The outer half of a telescopic lifting boom, for 200 machines a year. Sizes run from the pivot axis, and the boom's centreline lies 173 mm above it. Side plates welded to this part must straddle a column that is 99.4 mm wide over its bushes, whose flanges are faced to suit the welded plates. Inside slides an 80 x 120 mm tube that needs 4 mm all round for its pads; its tail comes back to 105 mm behind the pivot. A welded collar starts 1,110 mm ahead; the shoe under the inner tube starts at 1,136, and the pads at 1,146. The worst bending is 9.5 kN m, 650 mm ahead. On the left side go an M12 x 1 switch that senses the inner tube (35 ahead, 47 above the centreline) and an angle sensor with two M5 screws (292 and 348 ahead, 40 below). It works outdoors.

The neighbours ask for at least 88 × 128 mm inside and just over 99.4 mm outside width. A 100 × 140 × 6 hollow section gives both: 88 × 128 inside, and side plates that clear the column by 0.3 mm a side. As rolled, its width may be 0.8 mm out, which is more than that clearance; facing the bushes' flanges takes this up. In S355 it welds well, and the only forming is two saw cuts. The section must be ordered with its inside weld bead removed, or the bead would foul the pads that slide along the walls.

The section modulus is about 101 cm³, so 9.5 kN m gives 94 MPa against 355.

The tube is 1,247 mm long. It starts 112 mm behind the pivot, which covers the inner tube's tail, and ends at 1,135. There it overlaps the collar by 25 mm for welding and stays 1 mm short of the shoe.

The 6 mm wall is thick enough to tap, so both sensors screw straight into it. The switch's thread is cut after the side plates are on, because a weld seam runs close beside it and would distort the thread.

The part in build123d (millimetres):

```python
"""Boom tube. x runs forward from the pivot axis and y to the left; z = 0 is the boom's centreline, 173 above the pivot axis."""

from functools import cache
from build123d import *

BOOM_HIGH, BOOM_WIDE, BOOM_WALL, BOOM_CORNER, BOOM_Z = 140, 100, 6, 12, 173
BOOM_REAR = -112
BOOM_FRONT = 1135
BOOM_HALF = BOOM_WIDE / 2
BOOM_SENSOR, BOOM_SENSOR_SCREWS = (320, BOOM_Z - 40), [(-28, 0), (28, 0)]  # the inclinometer, on the left wall
REACH_OUT = 350
INNER_TAIL = 245
REACH_BAND = 140  # the reach switch sees the inner boom for this much of the stroke, and only then may 600 kg be lifted
REACH_SWITCH = (INNER_TAIL - REACH_OUT + REACH_BAND, BOOM_Z + 47)  # in the boom's left wall, above the cheek
REACH_SWITCH_D = 12


def at(point, way=(0, 0, 1), x=None):
    """A place whose z points that way."""
    return Location(Plane(origin=point, z_dir=way, x_dir=x))


RIGHT = (0, -1, 0)
BASE = (Align.CENTER, Align.CENTER, Align.MIN)


def box_tube(w, h, wall, corner):
    RectangleRounded(w, h, corner)
    RectangleRounded(w - 2 * wall, h - 2 * wall, corner - wall, mode=Mode.SUBTRACT)


def rod(d, start, way, length, mode=Mode.ADD):
    with Locations(at(start, way)):
        Cylinder(d / 2, length, align=BASE, mode=mode)


def through(d, start, way, length):
    rod(d, start, way, length, Mode.SUBTRACT)


BOOM_SENSOR_HOLES = [(BOOM_SENSOR[0] + x, BOOM_SENSOR[1] + z) for x, z in BOOM_SENSOR_SCREWS]


@cache
def make_boom_tube():
    with BuildPart() as part:
        with BuildSketch(Plane.YZ.offset(BOOM_REAR)):
            box_tube(BOOM_WIDE, BOOM_HIGH, BOOM_WALL, BOOM_CORNER)
        extrude(amount=BOOM_FRONT - BOOM_REAR)
        through(REACH_SWITCH_D, (REACH_SWITCH[0], BOOM_HALF, REACH_SWITCH[1] - BOOM_Z), RIGHT, BOOM_WALL)
        for x, z in BOOM_SENSOR_HOLES:
            through(5, (x, BOOM_HALF, z - BOOM_Z), RIGHT, BOOM_WALL)
    return part.part


result = make_boom_tube()
```
